Under a watch's dial lies the work that switches the crown from winding to setting. One part must keep that work in place and hold the crown in either position.

Coordinates are from the watch's centre, x along the stem:
- Fixing: S0.8 tapped holes at (5.3, −2) and (5.2, −6.9).
- Keep down: setting wheel at (7.5, 0), minute wheel at (3.6, 3.1), yoke pivot at (10.3, −8.2), and a wire spring's loop at (8.95, −6.6).
- Let through: the minute wheel's 2.2 mm pinion.
- Clear: the 8.2 mm hour wheel at the centre.
- Hold: a 0.5 mm pin on the setting lever, at (12.45, −4.8) for winding and (11.82, −4.53) for setting. Moving it across should take 1 to 5 N.
- Height up to the dial: 1.05 mm, screw heads included.

It moves a few times a week for years. 6,000 a year.

Cover and detent can share one flat blank, because the pin stands up through the cover's plane. It is punched from hard spring strip, 0.4 mm thick, and only tumbled afterwards, so no heat treatment can warp it.

Pads and strips reach from the two screws over each wheel, pivot and loop. The minute wheel's pad has a 2.6 mm hole for the pinion. An 8.6 mm cut-out leaves 0.2 mm round the hour wheel.

The detent is a long arm with a tooth 0.42 mm high and flanks at 45°, which stands between the pin's two places. The arm must give about 0.35 mm as the pin crosses. Over a free length of 7.3 mm it tapers from 0.6 mm at its root to 0.41 mm at the tooth, which makes it as stiff as an even arm 0.55 mm wide: 3EI/L³ = 8.6 N/mm. So the tooth presses back with up to 3 N. On flanks at 45°, greased to a friction of 0.1, moving the pin across takes up to 3 × 1.1 ÷ 0.9 = 3.7 N, within the 5 N allowed. A root 0.73 mm wide would make that 5.8 N. At the root the stress is 3 × 7.3 ÷ (0.4 × 0.6²/6), about 910 MPa. Hard spring steel bears that for the some thousand crossings of a watch's life, but not at a sharp corner, so the two corners where the arm meets its root are rounded to a radius of 0.2 mm. That keeps the peak there to about 1.3 times as much, 1,200 MPa, which such steel still bears.

The model, in FreeCAD:

```python
"""Setting lever spring. Covers the setting work and the minute wheel. The tooth of its jumper holds the lever's pin on one side or the other; drawn free, so it lies in the pin."""

from math import cos, radians, sin
import FreeCAD as App
import Part
from FreeCAD import Vector


def polar(radius, angle, about=(0, 0)):
    return about[0] + radius * cos(radians(angle)), about[1] + radius * sin(radians(angle))


M08 = (0.8, 0.2)
CENTRE = (0, 0)
SETTING_WHEEL, MINUTE_WHEEL = (7.5, 0), polar(4.8, 41)
YOKE = (10.3, -8.2)
COVER_SCREWS = [(5.3, -2), (5.2, -6.9)]
COVER_T = 0.4
JUMPER_TIP, JUMPER_ANGLE, JUMPER_L, JUMPER_H = (12.05, -4.55), -10, 8, 0.42
YOKE_LOOP = (8.95, -6.6)


def discs(diameter, *places):
    return [Part.makeCylinder(diameter / 2, COVER_T, Vector(x, y, 0)) for x, y in places]


def slot(start, end, width):
    a, b = Vector(*start, 0), Vector(*end, 0)
    along = (b - a).normalize() * (width / 2)
    across = Vector(-along.y, along.x, 0)
    outline = [
        Part.LineSegment(a - across, b - across),
        Part.Arc(b - across, b + along, b + across),
        Part.LineSegment(b + across, a + across),
        Part.Arc(a + across, a - along, a - across),
    ]
    wire = Part.Wire([curve.toShape() for curve in outline])
    return Part.Face(wire).extrude(Vector(0, 0, COVER_T))


root = polar(-0.8, JUMPER_ANGLE + 90, polar(-JUMPER_L - 0.7, JUMPER_ANGLE, JUMPER_TIP))
profile = [
    (-JUMPER_L - 0.7, -JUMPER_H),
    (-JUMPER_L - 0.7, -1.06),
    (0.6, -0.81),
    (0.6, -JUMPER_H),
    (JUMPER_H, -JUMPER_H),
    (0, 0),
    (-JUMPER_H, -JUMPER_H),
]
outline = Part.makePolygon([Vector(x, y, 0) for x, y in profile + profile[:1]])
jumper = Part.Face(outline).extrude(Vector(0, 0, COVER_T))
jumper.Placement = App.Placement(Vector(*JUMPER_TIP, 0), App.Rotation(Vector(0, 0, 1), JUMPER_ANGLE))

body = jumper.multiFuse([
    *discs(1.8, *COVER_SCREWS, YOKE),
    slot(root, COVER_SCREWS[0], 1.2),
    slot(root, COVER_SCREWS[1], 1.2),
    *discs(5.6, MINUTE_WHEEL),
    slot(COVER_SCREWS[0], SETTING_WHEEL, 1.8),
    slot(SETTING_WHEEL, MINUTE_WHEEL, 1.8),
    slot(COVER_SCREWS[1], YOKE, 1.2),
    slot(YOKE, YOKE_LOOP, 1.4),
]).removeSplitter()

corner_box = App.BoundBox(4.1, -4.5, 0, 4.6, -3.4, COVER_T)
corners = [e for e in body.Edges if corner_box.isInside(e.CenterOfMass)]  # the two corners where the arm meets its root
body = body.makeFillet(0.2, corners)

holes = discs(M08[0] + 0.05, *COVER_SCREWS) + discs(2.6, MINUTE_WHEEL) + discs(8.6, CENTRE)
for hole in holes:
    body = body.cut(hole)

result = body.removeSplitter()
Part.show(result)
```
